- Closes the underside of a flask heater, lets cooling air in and carries it on rubber feet with M4 screws; 1,500 a year. Weight 24 N, plus a 60 N flask.
- Heights from bench, radii from centre, angles anticlockwise from front; mm.
- Nests in the case's skirt, which leans in 2°, but 4.5° at the sides of flats and boxes and 1° in the rod grooves. Inside its edge, at height 30: radius 155; flats 60 wide at radius 163.5, at ±60° and 180°, each with a rod groove (35° flanks, outer apex at radius 160.5); a front box 118 wide to radius 183.4; a box at 120°, 103 wide, to radius 169.5.
- M4 case screws at height 38.5: ±20 across each flat, one in front, two in the front box's sides, 151 forward.
- Heater supports: above height 44.3; their M3 studs, ±16 across each flat and 149 out from the centre, hang to 37.5.
- Regulator: hangs into the front box. Its heat sink's lowest edge is at height 20, 133 forward, from 2 left to 42 right of the middle.
- Spills drip at the centre.
- Empty, it must not tip under 20 N at radius 167, at ±60° or 180°.

A tray formed from sheet needs only a one-sided tool, which suits 1,500 a year, so I vacuum form it upside down from 3.5 mm flame-retardant polypropylene. The tray has 1.4 times the area of its outline, so the sheet thins to 2.5 mm on average. It follows the skirt's outline with 1.5 mm of play, and 0.7 mm at the sides of flats and boxes. Its rim ends at height 44, where the heater supports stop it after 0.3 mm.

A 2.5 mm wall holds no thread, so nine 5.6 mm holes take pressed-in brass bushes.

The floor rises 5 mm in the middle. That stiffens it and lets a spill run off its edge to 24 slots of 30 × 4 mm, which also admit the air. A level top would be 116 mm across, and water could stand on it some 3 mm deep, about 30 ml. So the top rises another 3 mm from its edge to its centre, a fall of 3°.

Four feet sit at radius 149 in front, 118 at ±97.5° and 130 behind. The nearest tipping line is 86 mm from the centre and a side load acts 80 mm beyond it: 24 × 86 / 80 = 26 N.

CAD program (build123d, mm):

```python
"""Base."""

from functools import cache
from math import cos, radians, tan
from build123d import *

WALL = 2.5
SKIRT_Z, SKIRT_R, SKIRT_DRAFT = 30, 157.5, 2
STEP_Z = 45
MOUTH_R = 118
DRUM_BLEND = 6
EDGE_R = 4
ROOT_R = 1.5
SIDE_DRAFT = 4.5
PAD_ANGLES = (-60, 60, 180)
PAD_R, PAD_W, PAD_TOP = 166, 65, 136
GROOVE_R, GROOVE_DRAFT, GROOVE_FLANK, GROOVE_BLEND = 160.5, 1, 35, 3  # seats a laboratory rod of 12 to 12.7
POD_W, POD_TOP, POD_SLOPE = 123, 112, 24
PANEL_R = 170.5
PANEL_Z = 76
RECESS = 1.5
BOSS_ANGLE = 120
BOSS_R = 172
BOSS_W = 108
SCREW_Y, PAD_SCREW_X, CHEEK_SCREW_X = 8.5, 20, 151
CLEAR_4 = 4.5
RIM_Z, KNEE_Z, LOBE_Z, FLOOR_Z = 44, 25, 16.5, 14.5
BASE_PLAY, BASE_DRAFT, BASE_TUCK, LOBE_TUCK, CHEEK_PLAY, CHEEK_DRAFT = 1.5, 1, 20, 30, 0.7, 3
FLUTE_X, FLUTE_W, FLUTE_DEPTH = 28, 28, 1.5
DOME_R, DOME_H, DOME_FALL = 60, 5, 3  # stiffens the floor; its top falls from centre to edge, to shed a spill
VENTS, VENT_R, VENT_L, VENT_W = 24, 86, 30, 4
INSERT_HOLE = 5.6
FOOT_H = 10
FOOT_BOSS_D = 22
FOOT_BOSS_DRAFT = 10
FEET = ((0, 149), (97.5, 118), (-97.5, 118), (180, 130))  # angle, radius
CHANNEL_W = 14
FASCIA_T = 0.5


def slope(angle):
    return tan(radians(angle))


def facing(angle, r, z, lean):
    """A place on a wall that leans in by lean: x across, y up the wall, z out of it."""
    return Rot(0, 0, angle) * Pos(0, -r, z) * Rot(90 - lean, 0, 0)


POD_FACE_R = PANEL_R + (RECESS - FASCIA_T) / cos(radians(POD_SLOPE))
POD_R = POD_FACE_R + (PANEL_Z - STEP_Z) * slope(POD_SLOPE) + (STEP_Z - SKIRT_Z) * slope(SKIRT_DRAFT)
NEST = WALL + BASE_PLAY + (RIM_Z - SKIRT_Z) * slope(SKIRT_DRAFT)  # from the skirt's edge in to the base's rim
PADS = [facing(a, PAD_R, SKIRT_Z, SKIRT_DRAFT) for a in PAD_ANGLES]
CHEEKS = {side: facing(90 * side, POD_W / 2, SKIRT_Z, SIDE_DRAFT) for side in (-1, 1)}
PAD_SCREWS = [pad * Pos(side * PAD_SCREW_X, SCREW_Y) for pad in PADS for side in (-1, 1)]
POD_SCREWS = [facing(0, POD_R, SKIRT_Z, SKIRT_DRAFT) * Pos(0, SCREW_Y)]
POD_SCREWS += [cheek * Pos(-side * CHEEK_SCREW_X, SCREW_Y) for side, cheek in CHEEKS.items()]
FOOT_PLACES = [Rot(0, 0, angle) * Pos(0, -r, FOOT_H) for angle, r in FEET]


def mirrored(half):
    """A closed outline from its right half."""
    return half + [(-x, y) for x, y in reversed(half) if x]


def turned(half, blend, inset):
    """A round form from its outline, with blended corners, set in by inset."""
    with BuildPart() as form:
        with BuildSketch(Plane.XZ) as section:
            Polygon(*mirrored(half), align=None)
            fillet(section.vertices(), blend)
            offset(amount=-inset)
            split(bisect_by=Plane.YZ)
        revolve(axis=Axis.Z)
    return form.part


def lobe(side, front, blend, inset, groove=None):
    """A pad or pod toward -y, from its side outline (radius, z) and front outline (half width, z)."""
    with BuildPart() as form:
        with BuildSketch(Plane.YZ) as outline:
            Polygon(*[(-r, z) for r, z in side], (-MOUTH_R, side[-1][1]), (-MOUTH_R, side[0][1]), align=None)
            fillet([v for v in outline.vertices() if v.X < -MOUTH_R - 1 and abs(v.Y - side[0][1]) > 1], blend)
            offset(amount=-inset)
        extrude(amount=POD_W, both=True)
        with BuildSketch(Plane.XZ):
            Polygon(*mirrored(front), align=None)
            offset(amount=-inset)
        extrude(amount=2 * POD_R, both=True, mode=Mode.INTERSECT)
        edges = form.edges().filter_by_position(Axis.Y, -2 * POD_R, -MOUTH_R - 2 * WALL)
        fillet([e for e in edges if abs(e.center().X) > 1 and abs(e.center().Z - side[0][1]) > 2 * WALL], EDGE_R - inset)
        if groove:
            with BuildSketch(Plane(groove * Pos(0, 0, -inset / cos(radians(GROOVE_FLANK))) * Rot(90, 0, 0))) as vee:
                Polygon(*mirrored([(0, 0), (CHANNEL_W, CHANNEL_W * slope(GROOVE_FLANK))]), align=None)
                fillet(vee.vertices().sort_by(Axis.Y)[0], GROOVE_BLEND + inset)
            plain = form.part
            cutter = extrude(amount=PAD_TOP, both=True, mode=Mode.SUBTRACT)
            lips = new_edges(plain, cutter, combined=form.part).filter_by_position(Axis.X, -CHANNEL_W, CHANNEL_W)
            fillet([e for e in lips if abs(e.center().Z - side[0][1]) > 2 * WALL], EDGE_R - inset)
    return form.part


def blended(drum, lobes, inset, low, high):
    """The drum with its lobes, their roots blended between two heights."""
    with BuildPart() as form:
        add(drum)
        for angle, shape in lobes:
            plain, placed = form.part, Rot(0, 0, angle) * shape
            add(placed)
            fillet(new_edges(plain, placed, combined=form.part).filter_by_position(Axis.Z, low, high), ROOT_R + inset)
    return form.part


@cache
def base_form(inset):
    """The base as a solid that runs on above its rim: its outside, or at inset WALL the forming tool."""
    def wall(r, top=PANEL_Z, bottom=LOBE_Z, tuck=LOBE_TUCK):
        knee = r - (RIM_Z - KNEE_Z) * slope(BASE_DRAFT)
        return [(r + (top - RIM_Z) * slope(BASE_DRAFT), top), (knee, KNEE_Z), (knee - (KNEE_Z - bottom) * slope(tuck), bottom)]

    def nested(r, width, groove=None):
        half = width / 2 - WALL - CHEEK_PLAY - (RIM_Z - SKIRT_Z) * slope(SIDE_DRAFT)
        return lobe(wall(r - NEST), [(half + (z - RIM_Z) * slope(CHEEK_DRAFT), z) for z in (0, POD_TOP)], DRUM_BLEND, inset, groove)

    drum = turned(wall(SKIRT_R - NEST, top=POD_TOP, bottom=FLOOR_Z, tuck=BASE_TUCK)[::-1], DRUM_BLEND, inset)
    groove_r = GROOVE_R - (RIM_Z - SKIRT_Z) * slope(GROOVE_DRAFT) - (WALL + BASE_PLAY) / cos(radians(GROOVE_FLANK))
    pad = nested(PAD_R, PAD_W, facing(0, groove_r, RIM_Z, -BASE_DRAFT))
    lobes = [(0, nested(POD_R, POD_W)), (BOSS_ANGLE, nested(BOSS_R, BOSS_W))] + [(a, pad) for a in PAD_ANGLES]
    with BuildPart() as form:
        add(blended(drum, lobes, inset, FLOOR_Z, PANEL_Z - 2 * WALL))
        with BuildSketch(Plane(facing(0, POD_R - NEST - FLUTE_DEPTH - inset, RIM_Z, -BASE_DRAFT))):
            with GridLocations(2 * FLUTE_X, 0, 2, 1):
                Rectangle(FLUTE_W + 2 * inset * slope(30 / 2), PANEL_Z)
        extrude(amount=FLUTE_DEPTH + 0.1, taper=-60, mode=Mode.SUBTRACT)
        crown = [(DOME_R + 3 * DOME_H, -FLOOR_Z), (DOME_R + 3 * DOME_H, FLOOR_Z - DOME_H), (DOME_R, FLOOR_Z + DOME_H),
                 (0, FLOOR_Z + DOME_H + DOME_FALL)]
        add(turned(crown, DRUM_BLEND, -inset), mode=Mode.SUBTRACT)
        with Locations(*FOOT_PLACES):
            add(turned([(FOOT_BOSS_D / 2, 0), (FOOT_BOSS_D / 2 + FLOOR_Z * slope(FOOT_BOSS_DRAFT), FLOOR_Z)], GROOVE_BLEND, inset))
    return form.part


with BuildPart() as base:
    add(base_form(0))
    split(bisect_by=Plane.XY.offset(RIM_Z), keep=Keep.BOTTOM)
    add(base_form(WALL), mode=Mode.SUBTRACT)
    with BuildSketch():
        with PolarLocations(VENT_R, VENTS):
            SlotOverall(VENT_L, VENT_W)
    extrude(amount=RIM_Z, mode=Mode.SUBTRACT)
    with Locations(*FOOT_PLACES):
        Hole(CLEAR_4 / 2, WALL + 1)
    with Locations(*PAD_SCREWS, *POD_SCREWS):
        Hole(INSERT_HOLE / 2, 4 * WALL)

result = base.part
```
